Three fingers of a prosthetic hand need this first segment, 90 a year, which links the knuckle to the middle joint and takes the drive's pull. With the knuckle axis as datum (y back, z to the tip), it joins a 13.6 mm wide base at the knuckle, a 13.6 mm wide fingertip root at y 5.7, z 43.7, and a drive link 12 mm wide and 5 thick at y -8.5, z 29, all on 2 mm pins that are fast in this part; a 3 mm link crosses the mid-plane from y 7.5, z 8 to y -3.8, z 51.2. The finger swings from 12° back to 78° forward, astride a motor housing 12.2 mm wide that starts 11.9 mm behind the axis and whose roof, 14.3 mm above it, should stop the opening finger; the drive link pulls with up to 215 N, and neighbouring fingers leave 20 mm of width.

Everything that moves in this finger passes through its middle, so the segment is two cheeks joined only at the back. Sintered PA12 gives the shape in one piece without a mould.

- Cheeks: 14.2 mm apart, which leaves 0.3 mm beside base and root. At 19 mm over all, each is 2.4 mm thick.
- Pins: three holes are reamed through both cheeks together, so the axes stay parallel. At the drive pin, 215 N on two lengths of 2.1 mm by 2 mm is 26 MPa.
- Web: 2.5 mm thick at its foot and set 12 mm behind the axis, clear of the crossing link. Its underside at z 18 meets the housing roof at about 13° back (18 cos 13° - 14.5 sin 13° = 14.3 mm), so no separate stop is needed.
- Outer edges are rounded 1.5 mm.

The model, in CadQuery:

```python
"""Proximal."""

import cadquery as cq

PIN_D = 2
REAM_STOCK = 0.02  # sintered holes come out 0.1 to 0.3 small, and those that fit are reamed; drawn this much under size
LEAD_IN = 0.3
SIDE_PLAY = 0.3
LONG = dict(middle=(5.7, 43.7), lobe=(-8.5, 29), core=13.6, width=19, back=14.5, step=6.5,
            web=[(12, 18), (20, 18), (20, 38.7), (12, 38.7)])
CHEEK_HALF, CHEEK_LOW, CHEEK_EDGE_R = 7, 5.5, 1.5


def pin_seats(body, points, width):
    """Holes in which a pin is fast."""
    for side in (-1, 1):
        mouth = cq.Workplane(cq.Plane((side * width / 2, 0, 0), (0, side, 0), (side, 0, 0)))
        body = (
            body.copyWorkplane(mouth)
            .pushPoints([(side * y, z) for y, z in points])
            .cskHole(PIN_D - REAM_STOCK, PIN_D + 2 * LEAD_IN, 90, depth=width / 2)
        )
    return body


linkage = LONG

(jy, jz), (ly, lz), back = linkage["middle"], linkage["lobe"], linkage["back"]
width, step = linkage["width"], linkage["step"]
heel = [(-CHEEK_HALF, -CHEEK_LOW, 4.5), (CHEEK_HALF, -CHEEK_LOW, 4.5), (CHEEK_HALF, step - 1.5, 1), (back, step, 2)]
ear = [(back, jz - 4, 16), (jy + 1.5, jz + 4.5, 4), (jy - 7, jz + 4.6, 3), (jy - 7, jz + 0.3, 1)]
lobe = [(jy - 15, jz - 2.5, 9), (ly - 5.8, jz - 9.5, 7), (ly - 4.3, lz - 4, 3.5), (-CHEEK_HALF, lz - 4.8, 0.8)]
corners = heel + ear + lobe

segment = cq.Workplane("YZ").polyline([(y, z) for y, z, _ in corners]).close().extrude(width / 2, both=True)
for y, z, radius in corners:
    segment = segment.edges(cq.selectors.NearestToPointSelector((0, y, z))).fillet(radius)
segment = segment.faces("|X").edges().fillet(CHEEK_EDGE_R)

# the room between the cheeks, all but the web
room = (
    cq.Workplane("YZ")
    .moveTo(0, jz / 2)
    .rect(40, jz + 20)
    .polyline(linkage["web"])
    .close()
    .extrude(linkage["core"] / 2 + SIDE_PLAY, both=True)
)
segment = segment.cut(room)
segment = pin_seats(segment, [(0, 0), linkage["lobe"], linkage["middle"]], width)

result = segment
```
